- In a motor-driven prosthetic thumb, this piece ties the knuckle housing, the gear motor and the thumb's hollow body together.
- Datum: knuckle axis y; x runs back toward the motor. The worm and motor axis lies at z = −9.5.
- Housing: rear face at x = 12, 10 mm wide, with two M2.5 threads at y = ±2.4, z = −1.4.
- Motor: front face at x = 14.6, body 12 wide and 10 high, 4 mm boss, two M1.6 threads at y = ±4.5.
- An 8 mm thrust bearing rests on the plane x = 12, round the worm axis. It pushes toward the motor with up to 533 N.
- The thumb's body slides over from the motor's end and needs a firm seat beside the motor. Two grooves inside it, 15.4 mm apart at their floors, run from z = −12.5 to −6.5 and as far as x = 29.5. Above them, besides the motor's own room, it is free 13.9 mm wide up to z = −4.1, as far as x = 14.7, and 10.4 mm wide up to z = 1.4, as far as x = 16.2.
- The thumb's pad takes up to 50 N, 64 mm from the knuckle. This load acts toward −z and pushes the thumb open; the worm's thrust is what resists it.
- Quantity: 20 a year.

The thrust acts 8.1 mm below the two housing screws, so alone it would bend the plate with 533 N × 8.1 mm = 4.3 N m. But it comes only with a push that opens the thumb, and through the cheeks that push bends the plate the other way: 50 N at the pad, 50 mm beyond the plate, takes off 2.5 N m and leaves 1.8. The screw holes and their countersinks leave a section modulus of about 6.4 mm³ at the screw heads' face: 280 MPa. Ordinary 6061 yields at about that, so I take 7075-T6, which yields near 500.

A push nearer the knuckle takes off less. At the same thrust, 107 N at 30 mm leaves 2.6 N m, or 400 MPa, and 155 N at 21 mm brings the plate to its yield point. So it has no margin for a hard push close to the knuckle, and a test must show whether the frame holds.

The plate is 2.6 mm thick at the motor and 3.6 at the upper bar, where the bending is greatest and the screw heads partly sink in.

Two cheeks, 1.4 mm thick and 5.8 high, run back beside the motor with 0.2 mm of air on each side. They give the thumb's body a long seat to bond to. At their root the pad's 50 N makes about 2.5 N m, or 160 MPa. Short ears reach forward and straddle the housing, which keeps the frame square on it.

It is milled from solid: ears, outline and motor holes from the housing's side, then cheeks and bar.

CAD program (CadQuery, mm):

```python
"""Thumb frame. The thumb's motor plate: two ears straddle the housing, and two cheeks carry the thumb beside the gear motor."""

import cadquery as cq

MODULE = 0.6
WHEEL_TEETH = 20
WORM_D = 7
WORM_Z = -(WHEEL_TEETH * MODULE + WORM_D) / 2
SLIP = 0.03  # play of a machined slip fit or a bonded pin
PLATE_X = 12
PLATE_T = 2.6
DRUM_Y = 5
PLATE_BORE, SMALL_SINK = 4.2, 3.8
MOUNT_X = PLATE_X + PLATE_T
MOUNT_SCREW = 2.5
MOUNT_HOLES = [(-2.4, -1.4), (2.4, -1.4)]
MOTOR_SCREWS = 9
CHEEK_Y, CHEEK_H, CHEEK_X = (6.2, 7.6), 5.8, (10.5, 29.4)
FRAME_BAR = (-3.8, 1.2)
FRAME_BAR_X = 15.6
FRAME_SINK = 4.7


def side_bars(y0, y1, x0, x1):
    """A bar on each side, as high as the cheeks."""
    y = (y0 + y1) / 2
    return (
        cq.Workplane("YZ", origin=(x0, 0, WORM_Z))
        .pushPoints([(-y, 0), (y, 0)])
        .rect(y1 - y0, CHEEK_H)
        .extrude(x1 - x0)
    )


(inner, outer), low, high = CHEEK_Y, WORM_Z - CHEEK_H / 2, WORM_Z + CHEEK_H / 2
half = [(DRUM_Y, FRAME_BAR[1]), (DRUM_Y, high), (outer, high), (outer, low), (inner, low), (4, WORM_Z - DRUM_Y)]

frame = (
    cq.Workplane("YZ", origin=(PLATE_X, 0, 0))
    .polyline([*half, *((-y, z) for y, z in half[::-1])])
    .close()
    .extrude(FRAME_BAR_X - PLATE_X)
)
frame = (
    frame.edges("|X")
    .filter(lambda e: abs(e.Center().y) < inner and abs(e.Center().z - high) < 0.01)
    .fillet(1.6)
)
frame = frame.edges("|X and >Z").fillet(1).edges("|X and <Z").fillet(1)

# only the bar at the top keeps the full thickness
frame = frame.cut(
    cq.Workplane(origin=(MOUNT_X, -outer, -20)).box(
        FRAME_BAR_X - MOUNT_X, 2 * outer, FRAME_BAR[0] + 20, centered=False
    )
)

# cheeks and ears
ears = (
    side_bars(DRUM_Y + SLIP / 2, outer, CHEEK_X[0], PLATE_X)
    .cut(
        cq.Workplane("YZ", origin=(CHEEK_X[0], 0, WORM_Z))
        .pushPoints([(-MOTOR_SCREWS / 2, 0), (MOTOR_SCREWS / 2, 0)])
        .circle(4.2 / 2)
        .extrude(PLATE_X - CHEEK_X[0])
    )
)
frame = frame.union(side_bars(inner, outer, MOUNT_X, CHEEK_X[1])).union(ears)

# for the gear motor's boss and its two screws
frame = (
    frame.copyWorkplane(cq.Workplane("ZY", origin=(PLATE_X, 0, WORM_Z)))
    .pushPoints([(0, 0)])
    .hole(PLATE_BORE, PLATE_T)
)
frame = (
    frame.copyWorkplane(cq.Workplane("ZY", origin=(PLATE_X, 0, WORM_Z)))
    .pushPoints([(0, -MOTOR_SCREWS / 2), (0, MOTOR_SCREWS / 2)])
    .cskHole(1.7, SMALL_SINK, 90, PLATE_T)
)

# mounting screws
frame = (
    frame.copyWorkplane(cq.Workplane("YZ", origin=(FRAME_BAR_X, 0, 0)))
    .pushPoints(MOUNT_HOLES)
    .cskHole(MOUNT_SCREW + 0.2, FRAME_SINK, 90, FRAME_BAR_X - PLATE_X)
)

result = frame
```
